Inside the top of a lifting column, a ledge on each side wall carries the top plate from which the lifting screw hangs. The wall's inner face is 190 mm from the column's centreline, and the plate's underside lies at the ledge's top. Measured forward from the column's middle, three M12 screws come down through the plate at −250, −20 and +120 mm and a 10 mm dowel at −135, all 20 mm from the wall. The screw, at +95, loads each ledge with up to 27.5 kN, downward or upward. Before the top plate goes on, a drive deck 290 mm wide is lowered between the two ledges, and a carriage 360 mm wide passes in front of them, its back at +185. The back plate is at −300. The yearly need is 120.

What passes the ledge sets its size. A width of 40 mm brings it to 150 mm from the centreline, 5 mm clear of the deck. Its front end stops at +150, 35 mm short of the carriage. The outer screws then sit 30 mm from each end of a 430 mm bar.

Square S355 bar, sawn to length, already has the section, so nothing is milled to shape. The ledge is welded to the wall; then both ledges are ground level together, which takes the height from 40 to 39.5 mm. The dowel's hole is reamed with the top plate in place.

Upward thrust is the hard case for the threads. With the load at +95, the front screw takes 27.5 × 115 / 140 = 23 kN, or 270 MPa in an M12. The threads run right through the bar, so engagement is limited only by the screw.

The model, in CadQuery:

```python
"""Top ledge. The origin is in the middle of its underside, 65 behind the column's middle; +x is forward."""

import cadquery as cq

DOWEL = 10
LEDGE_L, LEDGE_W, LEDGE_H, LEDGE_X = 430, 40, 39.5, -65  # ground from square bar
LEDGE_SCREWS, LEDGE_DOWEL_X = (-250, -20, 120), -135

result = (
    cq.Workplane("XY")
    .box(LEDGE_L, LEDGE_W, LEDGE_H, centered=(True, True, False))
    .pushPoints([(x - LEDGE_X, 0) for x in LEDGE_SCREWS])
    .circle(12 / 2)
    .cutThruAll()
    .pushPoints([(LEDGE_DOWEL_X - LEDGE_X, 0)])
    .circle(DOWEL / 2)
    .cutThruAll()
)
```
